Through the shut lid of a centrifuge, the operator has to see whether the rotor stands still and check its speed with a stroboscope. That takes two windows in line above the rotor's axis, and one part should serve for both.

Each closes a 25.2 mm hole; the datum is that hole's axis and the face the window is put in from.
- Upper place: a 3.5 mm ABS hood, entered from above.
- Lower place: a 4 mm steel lid plate, entered from below. A sliding plate passes 2 mm above its far face. The rotor's end is 28 mm below the entry face.

The lower window meets spray and warm air, the upper one wet wiping. Neither may leak round its edge. Two per machine, so 300 a year.

Spray and possible splinters rule out glass, so this is polycarbonate. It is turned from clear rod and polished, which needs no tool at 300 a year.

It is a plug with a flange. The plug is 25 mm across, 0.1 mm clear all round for easy fitting, and leaves a view 24 mm across inside its chamfer. It is 4 mm long: flush with the steel plate's far face, so the sliding plate keeps its 2 mm. In the hood it stands 0.5 mm through, which disturbs nothing.

The flange is 33 mm across and 1.2 mm thick. It overlaps the hole's edge by 3.9 mm. The chamfer on its seat side takes 0.5 mm of that and leaves a flat ring 3.4 mm wide, enough to bond and seal; the adhesive has to fill that chamfer too, so that no groove holds liquid. It always lies on the side that gets wet, so liquid meets the bond and not an open gap. Its edges are chamfered for the wiping cloth.

CAD program (OpenSCAD, mm):

```openscad
// Sight glass.

$fn = 96;

LID_T = 4;
GLASS_D = 25;
GLASS_FLANGE = [33, 1.2];  // diameter, thickness
EDGE = 0.5;                // chamfer of the outer edges

// The outside of the glass as a half section of (r, z), with its outer edges chamfered.
GLASS_OUT = [
    [GLASS_D / 2 - EDGE, -LID_T],
    [GLASS_D / 2, -LID_T + EDGE],
    [GLASS_D / 2, 0],
    [GLASS_FLANGE[0] / 2 - EDGE, 0],
    [GLASS_FLANGE[0] / 2, EDGE],
    [GLASS_FLANGE[0] / 2, GLASS_FLANGE[1] - EDGE],
    [GLASS_FLANGE[0] / 2 - EDGE, GLASS_FLANGE[1]]
];

module glass() {
    rotate_extrude()
        polygon(concat([[0, -LID_T]], GLASS_OUT, [[0, GLASS_FLANGE[1]]]));
}

glass();
```
